- Carries two small optical units with which a robot and a conveyor stand signal to each other.
- Datum: centreline, floor and the units' mounting plane; y rearward.
- Lens axes at x ±110, z 430, looking forward. Housings 34 wide, 14 high and 12 deep lie behind the plane; the lens necks, 11 mm in diameter, pass forward through it. Each unit has two M3 fixings, 25.4 mm apart, level.
- Above: the flat underside of a sheet panel at z 450.8, with M4 nuts at (±70, 18).
- Leads go up through the panel at (±110, 50), in 12 mm holes.
- The panel's front face is 20 mm ahead of the plane; stay behind it.
- Hands may touch it. Indoors; 200 a year.

Two units that must look the same way belong on one piece, so a single angle of 2 mm DC01 carries both. It is laser cut with one bend, then tumbled for the sake of hands and powder coated.

It is 280 mm wide, which reaches 13 mm past each housing. The upright leg hangs from the panel down to z = 414, 9 mm below the housings. Each lens neck passes a 12 mm hole, with 0.5 mm all round. Beside it are two 3 mm holes for pressed-in M3 studs, drilled after cutting for a sound press fit, so the units go on from behind with nuts.

The foot runs 30 mm rearward under the panel and takes the two M4 screws in 4.5 mm holes. It ends 16 mm ahead of the leads' holes, so they can go straight up.

The part in CadQuery (millimetres):

```python
"""Dock bracket.

The units' mounting plane, the rear face of the upright leg, is at y = -438 here; x and z are from the centreline and the floor.
"""

import cadquery as cq

CROSS_Z = 452
END_T = 1.2
SENSOR_PITCH = 25.4
DOCK_Y, DOCK_Z, DOCK_X, DOCK_W, DOCK_T = -440, 430, 110, 280, 2
CLEAR = {3: 3.4, 4: 4.5, 5: 5.5, 6: 6.6, 8: 9}
SIDES = (-1, 1)  # left, right; front, rear


def two(a, b=0):
    return [(-a, b), (a, b)]


SENSOR_HOLES = [(0, s * SENSOR_PITCH / 2) for s in SIDES]
DOCK_HOLES = two(70, DOCK_Y + 20)

top = CROSS_Z - END_T
sheet = (
    cq.Workplane("YZ")
    .polyline([
        (DOCK_Y, DOCK_Z - 16),
        (DOCK_Y, top),
        (DOCK_Y + 30, top),
        (DOCK_Y + 30, top - DOCK_T),
        (DOCK_Y + DOCK_T, top - DOCK_T),
        (DOCK_Y + DOCK_T, DOCK_Z - 16),
    ])
    .close()
    .extrude(DOCK_W / 2, both=True)
)

# the bend: inside radius DOCK_T
sheet = sheet.edges("|X and <Y and >Z").fillet(2 * DOCK_T)
sheet = sheet.edges(cq.selectors.NearestToPointSelector((0, DOCK_Y + DOCK_T, top - DOCK_T))).fillet(DOCK_T)

sheet = sheet.faces(">Z").workplane(origin=(0, 0, 0)).pushPoints(DOCK_HOLES).hole(CLEAR[4])
sheet = (
    sheet.faces("<Y").workplane(origin=(0, 0, 0))
    .pushPoints(two(DOCK_X, DOCK_Z))
    .hole(12)
    .pushPoints([(x + v, z) for x, z in two(DOCK_X, DOCK_Z) for _, v in SENSOR_HOLES])
    .hole(3)
)

result = sheet
```
